- Carries the sliding latch bar of a cabinet door, and passes the seal's push from the door to that bar.
- Datum: the door's inner face and the guide's axis.
- The bar is 3 mm thick and lies 16.5 to 19.5 mm from the door. It slides 15.6 mm up and down on slots 8.6 mm wide, and is 15 mm wide itself.
- Bar and guide must come apart for repair.
- Beside each guide a fixed keeper on the frame holds the bar. It begins 10 mm from the guide's axis.
- Load: the seal pushes the latch side outward with (1513 + 690) × 12 × 0.015 = 397 N, so about 99 N a guide. The bar then pulls toward the cabinet's inside.
- The door's sheet is 1.5 mm thick.
- Quantity: 800 a year.

This is a stepped stud, turned from S235 bar, which welds readily to the door. All its working faces are round and on one axis, so one chucking makes them before the piece is parted off.

The foot is 15 mm across and 16.2 mm high. It spreads the load on the thin door and ends in a shoulder 0.3 mm short of the bar, so the bar slides without being pinched. The foot clears the keeper by 2.5 mm.

An 8 mm pin stands on the shoulder, with 0.6 mm of play in the bar's slot. Its end is level with the bar's far face, 19.5 mm from the door. A washer screwed on that end then holds the bar in and can be taken off again.

The washer, 15 mm across, takes the seal's push, and its screw pulls on an M5 thread 10 mm deep. The keeper holds the bar on one side only, 10 mm off the axis, so the bar tips between the washer's near edge and the shoulder's far edge. The washer's edge takes 99 × 17.5 / 15 = 116 N, and pries over the far edge of the pin's end: 116 × 11.5 / 4 = 334 N on the screw. That is 334 / 14.2 = 23.5 MPa, still little for a steel screw. The drilled hole stops nearly 6 mm before the weld.

CAD program (CadQuery, mm):

```python
"""Latch guide. The bar slides between its shoulder and a thick washer, which takes the seal's push."""

from math import radians, tan
import cadquery as cq

WIDTH = 800  # over the roof; the depth is the same
SHEET = 1.5  # door and frame
SKIN = WIDTH / 2 - 2  # the door's outer face
SKIN_IN = SKIN - SHEET  # inner faces of door, cover and walls
LATCH_Y = 380
LATCH_T = 3
GUIDE_D, GUIDE_FOOT, GUIDE_THREAD = 8, 15, 10
GUIDE_SHOULDER, GUIDE_L = SKIN_IN - LATCH_Y - 0.3, SKIN_IN - LATCH_Y + LATCH_T
PITCH = {3: 0.5, 4: 0.7, 5: 0.8, 6: 1, 8: 1.25, 12: 1.75, 22: 1.5}
TAP_DRILL = {3: 2.5, 4: 3.3, 5: 4.2, 6: 5, 8: 6.8, 12: 10.2}


def profile(points):
    """Half section (r, z) of a turned piece."""
    return cq.Workplane("XZ").polyline(points).close()


def blind_thread(piece, d, length, z=0, way=-1):
    """Cuts a tapped hole from the face at z into the piece; the drill goes three pitches deeper."""
    core, deep = TAP_DRILL[d] / 2, length + 3 * PITCH[d]
    section = [(0, 0), (d / 2, 0), (d / 2, length), (core, length), (core, deep), (0, deep + core * tan(radians(31)))]
    hole = profile([(r, z + way * depth) for r, depth in section]).revolve(360, (0, 0), (0, 1))
    return piece.cut(hole)


piece = (
    cq.Workplane("XY")
    .circle(GUIDE_FOOT / 2)
    .extrude(GUIDE_SHOULDER)
    .faces(">Z")
    .workplane()
    .circle(GUIDE_D / 2)
    .extrude(GUIDE_L - GUIDE_SHOULDER)
)

result = blind_thread(piece, 5, GUIDE_THREAD, GUIDE_L)
```
